Forty axles a year are needed for the swing-up armrests of a hotel chair. Distances run inward from the outer face of a 6.35 mm steel plate in the arm, to which the axle is fixed; its 16 mm hole has a 4 mm deep countersink on that face, and wood covers it, so nothing may stand proud. A nylon washer fills the gap to the post at 9.35 mm. The post holds a bronze bush of 16.06 mm bore from there to 29.35 mm. Then come a nylon washer, a steel washer and a pressed disc spring, ending at 36.45 mm, and an M16 lock nut 19.6 mm high that sets the friction. The arm turns 100 degrees by hand. A person leaning on its tip loads the axle crosswise with 2.0 kN.

Bright S355 bar of 16 mm already fits the bush, so the axle is only parted off, chamfered and threaded. It is then welded to the arm's plate and zinc plated with it.

The bar goes right through the plate, and the weld fills the countersink round its end. Dressed flush, it leaves room for the wood. A head would need a thicker arm.

From the plate's middle to the bush's middle is 16 mm. 2.0 kN bends the axle there with 32 N m, or 80 MPa over 402 mm³. In the bush the pressure is 2000 / (16 × 20) = 6 MPa.

The M16 thread covers the last 27 mm of a 60 mm length. It starts at 33 mm, past the bush, so no thread rubs in the bronze, and before the spring, so the nut can press it. The nut ends at 56 mm, which leaves 4 mm to engage its locking ring fully, with a 1.5 mm chamfer to start it.

The model, in CadQuery:

```python
"""Arm axle. It goes right through the arm plate; the weld fills the countersink round its end and is dressed flush."""

import cadquery as cq

ARM_AXLE_D = 16
ARM_AXLE_L = 60

result = (
    cq.Workplane("XY")
    .circle(ARM_AXLE_D / 2)
    .extrude(ARM_AXLE_L)
    .faces(">Z")
    .edges()
    .chamfer(1.5)
)
```
